- Right door of a toy car. It falls outward 55° about a hinge along the sill when the car changes into a robot.
- Datum: x toward the tail from 67 mm behind the front axle, y from the centre line, z from the ground; door shut.
- Hinge axis: y 44, z 15, in two cradles 2.4 mm thick, centred on x -34.9 and 33.9. They are open outward, and the body's jambs close them once it is on.
- Opening: x -33.4 to 32.4, from the sill's top at z 12 up to about z 57.
- Outer surface follows the car: at x -6, y is 45.5 at z 25, 44 at z 43 and 34 at z 57.
- A 3 mm thick hook at x -13 works a 2 mm pin at y 38.5, z 25.6, through a window in the body's flank.
- A child pushing the door shut puts up to 16 N on that pin and about 12 N on the hinge.
- It carries a black side window and a mirror, which may reach y 50.
- 200,000 a year.

I make the door as one ABS moulding with a wall of 1.7 mm. That is thick enough to sink the window 0.7 mm into it and still keep 1 mm behind. The window is a separate black piece, bonded in, and a small notch in the recess takes its gate stub.

The hinge is two moulded pegs of 2.8 mm, standing 3 mm out of the door's ends. The front one takes about 8 N of the hinge's load. With 1.9 mm to the middle of its cradle, that bends it to some 7 MPa, which ABS bears easily.

Two lugs reach in to the pin, one on each side of the hook and at least 3.6 mm apart, so a 3 mm hook runs free. The steel pin is pressed through both in 1.98 mm holes. With the door shut, the hook pulls along the lugs.

The mirror is moulded on and ends at y 50.

The part in CadQuery (millimetres):

```python
"""Right door."""

import math
import cadquery as cq

X = cq.Vector(1, 0, 0)
Z = cq.Vector(0, 0, 1)
SIDES = (-1, 1)
DRAFT = 1
PIN_PRESS = 1.98
SILL_Z = 7
LINES = [
    (-120, 23.5, (9, 23), (19, 22), (29, 21), (37, 19), (43, 14), 45),
    (-106, 32.5, (11, 32), (22, 29.5), (32, 28.5), (39, 26), (45, 18), 46.5),
    (-92, 37.5, (13, 37), (25, 34.5), (36, 37.5), (44, 35.5), (47.5, 22), 48.5),
    (-80, 41, (15, 40.5), (28, 38), (39, 42), (46, 40.5), (48.5, 26), 49.5),
    (-67, 45, (19, 43.5), (31, 41.5), (40, 44.5), (46, 43), (48.5, 28), 49.5),
    (-53, 50.5, (26, 46), (34, 44), (40.5, 44.5), (46, 42.5), (48, 28), 49),
    (-36, 57.5, (28, 52), (36, 48.5), (40.5, 45), (44.5, 42), (46, 26), 48),
    (-21, 62.5, (27, 58), (35, 53.5), (40, 45.5), (44, 42.5), (45.5, 25), 47.8),
    (-6, 64.8, (26, 62), (34, 57), (40, 46), (44, 43), (45.5, 25), 47.8),
    (10, 65, (25, 62.5), (33.5, 57.5), (40, 46.5), (44, 43.5), (45.5, 25), 47.8),
    (28, 64.3, (21, 62), (32, 57), (40, 47), (44.5, 44), (46, 25), 48),
    (44, 62, (15, 60.5), (29, 56), (40, 49), (46, 45.5), (47.5, 26), 48.7),
    (60, 58.5, (11, 57.8), (27, 55), (40, 52), (46.5, 48.5), (48.5, 29), 49.5),
    (76, 55, (10, 54.7), (26, 54), (39, 53.5), (46, 50.5), (48.5, 30), 49.5),
    (94, 52.5, (10, 52.3), (25, 52.5), (37, 52.5), (44.5, 49.5), (48, 30), 49),
    (118, 47, (10, 46.8), (23, 47), (33, 46.5), (40, 44), (45, 28), 46.5),
]
SINK = ((0, 1.05), (0.2, 1.05), (0.45, 1.05), (0.55, 1.05), (0.9, 0.8), (1, 0.1), (1, 0))  # how far in and down each line moves for 1 of wall
BULGE = (0.02, 0.04, 0.06, 0.025, 0)  # crown of the panels between the lines, as a part of their width
HALF_WIDTH = 50
CREASE_H = 0.45
DOOR_X0, DOOR_X1, DOOR_WALL, DOOR_SWING = -33, 32, 1.7, 55
DOOR_HINGE, DOOR_PEG, DOOR_ARM = (44, 15), 2.8, 12  # (y, z); the hook's pin stands DOOR_ARM from the hinge
DOOR = [(DOOR_X0, 13.5), (DOOR_X0, 42.5), (-27, 47.5), (-16, 53, 30), (0, 56.6, 40), (17, 56.6, 30), (24, 54.5), (25.5, 46.5), (DOOR_X1, 43), (DOOR_X1, 13.5)]
SIDE_WINDOW = [(-19.5, 46.6), (-19.5, 49.5), (-12, 52.8, 20), (1, 55.3, 40), (16.5, 55.3, 20), (21.5, 53.6), (22.5, 47.4)]
WINDOW_GATE_Z, GATE_RELIEF = 48, 0.6  # the window is gated behind the mirror, where a notch in its recess takes the stub
DOOR_BLADE = [(-30, 14.2), (23, 23.5), (31.5, 20), (31.5, 14.2)]
DOOR_CREASES = [[(-31, 35.6), (-31, 37), (14, 37.9), (14, 36.9)], [(-30, 27.2), (-30, 28.6), (-10, 25.1), (-10, 24.1)]]
MIRROR = [(-26.5, 45), (-20.5, 44.6), (-20.2, 48.6), (-25, 48.4)]
MIRROR_BEVEL = 0.7
HOOK_X = -13
HOOK_W = 3
DOOR_PIN_L = 8


def side(y):
    """Workplane seen from the car's left: (x, z); it grows toward -y."""
    return cq.Workplane("XZ", origin=(0, y, 0))


def front(x):
    """Workplane across the car: (y, z); it grows toward the tail."""
    return cq.Workplane("YZ", origin=(x, 0, 0))


def polar(centre, radius, angle):
    return centre[0] + radius * math.cos(math.radians(angle)), centre[1] + radius * math.sin(math.radians(angle))


def grown(points, by):
    """The outline moved outward."""
    turn = math.copysign(1, sum(a[0] * b[1] - b[0] * a[1] for a, b in zip(points, points[1:] + points[:1])))
    out = []
    for a, p, b in zip(points[-1:] + points[:-1], points, points[1:] + points[:1]):
        a, p, b = cq.Vector(*a), cq.Vector(*p), cq.Vector(*b)
        u, v = (p - a).normalized(), (b - p).normalized()
        corner = p + (u + v).cross(Z) * (turn * by / (1 + u.dot(v)))
        out.append((corner.x, corner.y))
    return out


def contour(plane, points):
    """A closed wire of lines, with an arc at each corner that has a radius; the first corner is sharp."""
    wire = plane.moveTo(*points[0])
    for a, p, b in zip(points, points[1:], points[2:] + points[:1]):
        if len(p) == 2:
            wire = wire.lineTo(*p)
            continue
        at, r = cq.Vector(*p[:2]), p[2]
        u, v = (cq.Vector(*a[:2]) - at).normalized(), (cq.Vector(*b[:2]) - at).normalized()
        half = u.getAngle(v) / 2
        start, end = at + u * (r / math.tan(half)), at + v * (r / math.tan(half))
        middle = at + (u + v).normalized() * (r / math.sin(half) - r)
        wire = wire.lineTo(start.x, start.y).threePointArc((middle.x, middle.y), (end.x, end.y))
    return wire.close()


def tiers(*levels):
    """A solid through (x, z) outlines at several places across the car: (y, outline), ..."""
    return cq.Solid.makeLoft([cq.Wire.makePolygon([cq.Vector(x, y, z) for x, z in points], close=True) for y, points in levels], True)


def between(rows, x):
    """The row of sizes at x, on curves that pass through all rows and never overshoot them."""
    k = max(i for i, r in enumerate(rows[:-1]) if r[0] <= x or i == 0)
    rates = [[(v - u) / (b[0] - a[0]) for u, v in zip(a, b)] for a, b in zip(rows, rows[1:])]
    slopes = [rates[0], *([2 * p * q / (p + q) if p * q > 0 else 0 for p, q in zip(a, b)] for a, b in zip(rates, rates[1:])), rates[-1]]
    h = rows[k + 1][0] - rows[k][0]
    t = (x - rows[k][0]) / h
    return [(1 + 2 * t) * (1 - t) ** 2 * a + t * (1 - t) ** 2 * h * p + t * t * (3 - 2 * t) * b + t * t * (t - 1) * h * q for a, b, p, q in zip(rows[k], rows[k + 1], slopes[k], slopes[k + 1])]


def skin(depth=0.0):
    """The coachwork as one solid, or all that lies deeper than depth under its surface."""
    rows = [(r[0], 0, r[1], *r[2], *r[3], *r[4], *r[5], *r[6], r[7], SILL_Z - 2 - depth) for r in LINES]
    sections, count = [], 22
    for k in range(count):
        x, *sizes = between(rows, rows[0][0] + (rows[-1][0] - rows[0][0]) * k / (count - 1))
        right = [cq.Vector(x, y - depth * dy, z - depth * dz) for y, z, (dy, dz) in zip(sizes[::2], sizes[1::2], SINK)]
        panels = [(a, (a + b) * 0.5 + X.cross(b - a) * crown, b) for a, b, crown in zip(right[1:], right[2:], BULGE)]
        left = [[cq.Vector(p.x, -p.y, p.z) for p in panel[::-1]] for panel in panels[::-1]]
        edges = [cq.Edge.makeSpline(list(panel), parameters=[0, 0.5, 1]) for panel in (*left, (left[-1][-1], right[0], right[1]), *panels)]
        sections.append(cq.Wire.assembleEdges([*edges, cq.Edge.makeLine(right[-1], left[0][0])]))
    return cq.Solid.makeLoft(sections)


DOOR_PIN_SHUT = polar(DOOR_HINGE, DOOR_ARM, 90 + DOOR_SWING / 2)

y, z = DOOR_HINGE
panel = contour(side(32.1), DOOR).extrude(-21).intersect(skin())
panel = panel.union(tiers((45, DOOR_BLADE), (47.8, grown(DOOR_BLADE, -1.3))))

crease_skin = skin(-CREASE_H)
for ridge in DOOR_CREASES:
    panel = panel.union(contour(side(40), ridge).extrude(-12).intersect(crease_skin))

gate_x = SIDE_WINDOW[0][0]
relief = [
    (gate_x, WINDOW_GATE_Z - 0.8),
    (gate_x - GATE_RELIEF, WINDOW_GATE_Z - 0.7),
    (gate_x - GATE_RELIEF, WINDOW_GATE_Z + 0.7),
    (gate_x, WINDOW_GATE_Z + 0.8),
]
window = contour(side(29), [SIDE_WINDOW[0], *relief, *SIDE_WINDOW[1:]]).extrude(-24).cut(skin(0.7))
panel = panel.cut(window)

# a drafted block whose far edge is bevelled
lean = (HALF_WIDTH - MIRROR_BEVEL - 36) * math.tan(math.radians(DRAFT))
panel = panel.union(
    tiers(
        (36, MIRROR),
        (HALF_WIDTH - MIRROR_BEVEL, grown(MIRROR, -lean)),
        (HALF_WIDTH, grown(MIRROR, -lean - MIRROR_BEVEL)),
    )
)
panel = panel.cut(skin(DOOR_WALL))

for x, way in ((DOOR_X0, -1), (DOOR_X1, 1)):  # hinge pegs
    root = [(y + 2, z - 1.45), (y + 2, z + 2.2), (y - DOOR_PEG / 2 - 0.1, z + 1.5, 1.3), (y - DOOR_PEG / 2 - 0.1, z - 1.45, 1.3)]
    panel = panel.union(contour(front(x), root).extrude(-way * 2.8))
    panel = panel.union(front(x).center(y, z).circle(DOOR_PEG / 2).extrude(way * 3))

u, v = DOOR_PIN_SHUT
for way in SIDES:  # the lugs that the hook works between
    x = HOOK_X + way * (HOOK_W / 2 + 1.4)
    lug = contour(front(x - 2), [(45, v - 4.5), (u - 2.4, v - 2.3, 2), (u - 2.4, v + 2.3, 2), (44.6, v + 4.5)]).extrude(4)
    panel = panel.union(lug.intersect(side(46).center(x, 25).rect(2.2, 20).extrude(12, taper=DRAFT)))

# the hole that a knurled pin is pressed into, from its mouth, and its lead-in
mouth = cq.Vector(HOOK_X - DOOR_PIN_L / 2 + 0.15 - 0.2, u, v)
lead_r = PIN_PRESS / 2 + 0.4
panel = panel.cut(cq.Workplane(obj=cq.Solid.makeCylinder(PIN_PRESS / 2, DOOR_PIN_L + 1.2, mouth, X)))
panel = panel.cut(cq.Workplane(obj=cq.Solid.makeCone(lead_r, lead_r - 0.7 * math.tan(math.radians(35)), 0.7, mouth, X)))

result = panel
```
